- Stands on the side of an underwater vehicle's frame and brings a lifting eye out to the skin.
- Datum: outer face of the girder that it stands on.
- The girder is 10 mm thick aluminium with a 17 mm hole. An M16 × 30 screw comes through it from inside.
- The eye has an M16 stud 26 mm long and a collar 34 mm across. Its ring's centre lies 50 mm beyond the collar's seat.
- The skin's inner face is about 58 mm out. The eye's neck, 22 mm long, must pass through it.
- Load: 2 kN at the ring, square to the axis, in a crane snatch.
- Sea water and splash.
- 2 a year.

The pull is sideways, so this is a short cantilever. At 47 mm long, it puts the ring 97 mm from the girder: 2 kN × 97 mm = 194 N·m.

I turn it from 316 bar, 38 mm across. With a 16 mm thread through the middle, the section modulus is about 5,200 mm³, and the stress 37 MPa. The wide foot matters more. It tips about its edge, some 18 mm from the centre, so the screw must hold 194/0.018 = 10.8 kN. An M16 stainless screw does that easily, and the eye's collar sits fully on the other end.

One M16 thread runs right through. The screw uses 20 mm from one end and the stud 26 mm from the other. In 47 mm that leaves 1 mm between them, so neither locks against the other before it clamps. Stainless steel keeps this thread free of rust.

CAD program (OpenSCAD, mm):

```openscad
// Lifting boss.

$fn = 96;

BOSS_LENGTH = 47;
BOSS_DIAMETER = 38;
THREAD = 16;
EDGE = 1;
eps = 0.01;

// A cylinder with both outer edges chamfered.
module boss(d, length, edge) {
    r = d / 2;
    rotate_extrude()
        polygon([
            [0, 0],
            [r - edge, 0],
            [r, edge],
            [r, length - edge],
            [r - edge, length],
            [0, length]
        ]);
}

difference() {
    boss(BOSS_DIAMETER, BOSS_LENGTH, EDGE);
    translate([0, 0, -eps])
        cylinder(d = THREAD, h = BOSS_LENGTH + 2 * eps);
}
```
